Under each motor of a small indoor quadcopter, a cover holds the motor in its socket and serves as a landing foot.

Datum: motor axis, floor at z = 0, 0° toward the aircraft's centre. Sizes in mm.

- Motor: 7 in diameter, lower end at z 5.4. Keep it centred and stop it from dropping out.
- Socket: lower rim at z 13.6, about 9.5 outside. Three spokes carry it, at 0, 120 and 240°; next to the socket their undersides lie at z 13.7. Those at 120 and 240° are solid there, about 0.8 wide.
- Three barbs on the socket at 60, 180 and 300°: 1.8 wide, reaching radius 5.5, with a flat catching face on top at z 17.4. Ribs beside each barb leave 4.6 clear.
- Two 0.8 leads leave the motor's lower end, turn up beside it at 0° and enter a channel there, 1.3 wide at the rim.
- Cooling air comes down past the motor and must get out.
- It can go on in one position only, and comes off for service.
- A 42 g aircraft may fall 1 m onto this foot: 0.41 J.
- 800,000 a year.

A snap-on cup needs no screws, and polypropylene stands the bending and the falls. It is injection moulded with 0.7 mm walls.

Three loops rise from the cup and hook over the barbs. Each overlaps its barb by about 0.48 mm. With 0.7 mm thick legs, free over about 3.95 mm, snapping on strains them by 1.5 x 0.7 x 0.48 / 3.95², about 3 %. The loops' inner faces lean by 3°, so the mould closes through them without slides.

Inside, three stepped ribs stand 0.15 mm below the motor and guide its lower end over 1.6 mm. The floor lies 3.1 mm under the motor, enough for the leads to turn. A bulge on the inboard side leaves them at least 1 mm beside the can. A 1 mm key above it enters the lead channel, so the cap fits one way round.

Three 1 mm holes let the air out. The foot is a 4.8 mm stud, hollow to keep the wall even.

The part in OpenSCAD (millimetres):

```openscad
// Motor cap. Cup and foot under a motor; three loops hook over the socket's barbs.

$fn = 96;
eps = 0.01;

WALL = 0.7;
DRAFT = 1;
SHUT_OFF = 3;
POD_D = 9.6;
POD_TOP = 22.4;
POD_JOINT = 13.6;
FLANGE_T = 1;
SPOKES = [0, 120, 240];
BARBS = [60, 180, 300];
BARB_W = 1.8;
BARB_TOP = 17.4;
LOOP_LEG = 1;
LOOP_BAR = 1.1;
LOOP_T = 0.7;
LOOP_ROOT = 11.8;
LOOP_PLAY = 0.02;
CATCH_PLAY = 0.15;
LOOP_TOP = BARB_TOP + CATCH_PLAY + LOOP_BAR;
CAP_BOTTOM = 1.6;
CAP_EDGE = 1;
FOOT_D = 4.8;
FOOT_EDGE = 0.9;
DUCT_AT = 3.3;
DUCT_D = 2.6;
KEY_W = 1;  // the cap's key enters the wire way, so that it goes on one way only
KEY_H = 1;
OUTLET_D = 1;  // the propeller's wash cools the can and leaves by the cap's floor
OUTLET_R = 3.1;
CAN_D = 7;
CAN_L = 16;
GUIDE_H = 2.5;
END_PLAY = 0.15;
CAN_TOP = POD_TOP - FLANGE_T;
CAN_BOTTOM = CAN_TOP - CAN_L;

module around(angles) {
    for (a = angles) rotate([0, 0, a]) children();
}

// An outline in XZ, extruded to both sides.
module prism_xz(points, half) {
    rotate([90, 0, 0]) linear_extrude(2 * half, center = true) polygon(points);
}

// An outline in YZ, extruded from x0 to x1.
module prism_yz(points, x0, x1) {
    translate([x0, 0, 0]) rotate([90, 0, 90]) linear_extrude(x1 - x0) polygon(points);
}

// A radial blade from x0 to x1, width thick at z0 and thinning toward z1.
module fin(x0, x1, width, z0, z1, draft = DRAFT) {
    slim = width / 2 - abs(z1 - z0) * tan(draft);
    prism_yz([[-width / 2, z0], [width / 2, z0], [slim, z1], [-slim, z1]], x0, x1);
}

// How far the inner face of a cap's loop stands from the axis at height z.
function loop_face(z) = POD_D / 2 + LOOP_PLAY + (z - POD_JOINT) * tan(SHUT_OFF);

// The arc that rounds the outer corner p between a and b, counterclockwise.
function rounded(a, p, b, r, steps = 24) =
    let (
        u = (a - p) / norm(a - p),
        v = (b - p) / norm(b - p),
        angle = acos(u * v),
        centre = p + (u + v) / norm(u + v) * r / sin(angle / 2),
        start = p + u * r / tan(angle / 2) - centre,
        from = atan2(start[1], start[0])
    )
    [for (i = [0:steps]) let (t = from + (180 - angle) * i / steps) centre + r * [cos(t), sin(t)]];

// The cup of a motor cap with its wire duct and foot, inset from the outside.
module cap_body(inset, top) {
    function lean(z) = (POD_JOINT - z) * tan(0.6);
    r = POD_D / 2 - inset;
    base = CAP_BOTTOM + inset;
    foot = FOOT_D / 2 - inset;
    heel = [foot - 0.3, inset];
    neck = [foot, base];
    edge = [r - lean(base), base];
    rim = [r - lean(top), top];
    rotate_extrude()
        polygon(concat(
            [[0, inset]],
            rounded([0, inset], heel, neck, FOOT_EDGE - inset),
            [neck],
            rounded(neck, edge, rim, CAP_EDGE - inset),
            [rim, [0, top]]
        ));
    duct = DUCT_D / 2 + WALL - inset;
    duct_h = top - base - 1;
    translate([DUCT_AT, 0, top - duct_h])
        cylinder(h = duct_h, r1 = duct - duct_h * tan(0.6), r2 = duct);
}

module loop() {
    top = LOOP_TOP;
    slot = BARB_W / 2 + 0.2;
    out = slot + LOOP_LEG;
    lean = (top - LOOP_ROOT) * tan(0.6);
    intersection() {
        prism_yz([
            [-out + lean, LOOP_ROOT], [-slot - lean, LOOP_ROOT],
            [-slot, top - LOOP_BAR], [slot, top - LOOP_BAR],
            [slot + lean, LOOP_ROOT], [out - lean, LOOP_ROOT],
            [out, top], [-out, top]
        ], 0, POD_D);
        prism_xz([
            [POD_D / 2 - WALL, LOOP_ROOT],
            [loop_face(LOOP_ROOT + 1) + LOOP_T, LOOP_ROOT + 1],
            [loop_face(top) + LOOP_T, top],
            [loop_face(top), top],
            [loop_face(POD_JOINT), POD_JOINT],
            [POD_D / 2 - WALL, POD_JOINT]
        ], POD_D);
    }
}

module rest() {
    can = CAN_D / 2;
    wall = POD_D / 2 - 0.5;
    foot = CAP_BOTTOM + 0.5;
    stop = CAN_BOTTOM - END_PLAY;
    tip = CAN_BOTTOM + GUIDE_H;
    intersection() {
        prism_xz([
            [can - 0.9, foot], [wall, foot], [wall, tip], [can + 0.35, tip],
            [can + 0.04, tip - 0.9], [can + 0.02, stop], [can - 0.9, stop]
        ], WALL);
        fin(0, POD_D, WALL + 0.25, CAP_BOTTOM, tip + 0.1);
    }
}

module key() {
    fin(DUCT_AT + DUCT_D / 2 + 0.02, DUCT_AT + DUCT_D / 2 + WALL - 0.08,
        KEY_W, POD_JOINT - 0.1, POD_JOINT + KEY_H, 8);
}

difference() {
    union() {
        difference() {
            union() {
                cap_body(0, POD_JOINT);
                around(BARBS) loop();
            }
            cap_body(WALL, POD_JOINT + 1);
        }
        key();
        // three stepped ribs centre the motor's lower end and keep it from backing out
        around(BARBS) rest();
    }
    around(SPOKES)
        translate([OUTLET_R, 0, CAP_BOTTOM + WALL / 2])
            cylinder(h = 2 * WALL, d = OUTLET_D, center = true);
}
```
